On the back of a small robot a child switches the power with one finger, and two charge lamps behind the button must show through it. It slides in a sleeve 5.2 mm in bore and 7.6 mm outside, whose inner end is the datum and whose outer end lies 4.8 mm outward, flush with the case. A side-push switch waits on the same axis, its silicone button, 2 mm across and 1.9 mm long, 2.45 mm inward, with 0.5 mm of travel at 3 N, and closes about half-way; a circuit board's edge, the bottom of a notch 9 mm wide, stands 1.95 mm inward, between 2.5 and 4.1 mm below the axis. It may be pressed with 10 N, is used indoors, and 50,000 are made a year.

Light has to pass, so the button is moulded in milky polycarbonate, which spreads the lamps' colour over its whole face. It is 5 mm across, tapers slightly for draft and stands 2 mm proud, enough to find by touch.

The switch must not take a hard push. A flange 1.3 mm thick keeps the button from falling out and reaches down in front of the board's edge. It lands there after 1.95 − 1.3 = 0.65 mm. A nose 1 mm long starts 0.15 mm from the switch, so the switch has moved its 0.5 mm when the flange lands. The edge stands 2.5 mm or more below the push, so a hard press then tips the button by its play in the sleeve, about 0.2 mm over 4.8 mm, and the nose goes on by 2.5 × 0.2 / 4.8 = 0.1 mm. The switch's silicone button gives way by that much: at a modulus of about 3 MPa it takes 3 × 3.1 × 0.1 / 1.9 = 0.5 N more. Of 10 N the flange takes the other 6.5 N, on the upper corner of the board's edge: 6.5 / 7.6 = 0.9 N per mm, which polycarbonate bears easily.

The flange's lower end lies in the notch, so the button can't turn away from the edge. Two cored holes from behind thin the body, which lessens sink marks on the visible face. They end 3.3 mm behind it, so it can still sink a little; if that shows, the holes must go 1.5 mm deeper.

The model, in build123d:

```python
"""Power button, where it stands in the robot: +y is outward, +z up. The sleeve's inner end lies at y = 39.7, its axis at x = 0, z = 47.6."""

import math
from build123d import *

DRAFT = 0.6
SLOPE = math.tan(math.radians(DRAFT))
GAP = 0.1  # between mouldings that lie side by side
BACK = 44.5
WINDOW_IN = BACK - 1.9
POWER_D, POWER_Z, POWER_PROUD = 5, 47.6, 2
POWER_GUIDE = 4.8
POWER_SLEEVE_D = 7.6
POWER_FLANGE = 1.3
POWER_NOSE = 1
POWER_SEAT = BACK - POWER_GUIDE
MAIN_Z = 43.5
FACING = Plane.XZ  # x across, y up, z inward, toward the switch


def oblong(x0, x1, y0, y1, r=0.0):
    with BuildSketch() as outline:
        with Locations(((x0 + x1) / 2, (y0 + y1) / 2)):
            RectangleRounded(abs(x1 - x0), abs(y1 - y0), r) if r else Rectangle(abs(x1 - x0), abs(y1 - y0))
    return outline.sketch


def polygon(*corners):
    with BuildSketch() as outline:
        with BuildLine():
            Polyline(*corners, close=True)
        make_face()
    face = outline.sketch.face()
    return face if face.normal_at().Z > 0 else -face


def prism(outline, start, end, plane=Plane.XY, draft=0.0, mode=Mode.ADD):
    """Extrudes an outline between two heights over a plane; with draft it narrows from start to end."""
    with BuildPart() as plain:
        extrude(outline, amount=abs(end - start), dir=(0, 0, 1), taper=draft)
    add(plane.offset(start) * (plain.part if end > start else plain.part.mirror(Plane.XY)), mode=mode)


def turned(profile, places=((0, 0),), plane=Plane.XY, mode=Mode.ADD):
    """Revolves a profile of (radius, height) about the plane's normal, at each place."""
    with BuildPart() as plain:
        revolve(Plane.XZ * polygon(*profile), Axis.Z)
    add([plane * Pos(*place) * plain.part for place in places], mode=mode)


def post(d, start, end, places=((0, 0),), plane=Plane.XY, draft=True, mode=Mode.ADD):
    """Round posts or cored holes, d across at start."""
    turned([(0, start), (d / 2, start), (d / 2 - draft * SLOPE * abs(end - start), end), (0, end)], places, plane, mode)


axis, back = [(0, POWER_Z)], POWER_FLANGE - POWER_SEAT
with BuildPart() as button:
    post(POWER_D + 0.05, -POWER_SEAT, -BACK - POWER_PROUD, axis, FACING)
    fillet(button.edges().group_by(Axis.Y)[-1], 0.5)
    # the flange reaches down past the main board's edge, which stops it; the nose bears on the switch
    prism(oblong(-POWER_SLEEVE_D / 2, POWER_SLEEVE_D / 2, MAIN_Z, POWER_Z + POWER_D / 2 + GAP, 0.5), -POWER_SEAT, back, FACING)
    post(1.3, back, back + POWER_NOSE, axis, FACING)
    post(1.2, back, -WINDOW_IN - 0.6, [(-1.3, POWER_Z), (1.3, POWER_Z)], FACING, mode=Mode.SUBTRACT)  # cored

result = button.part
```
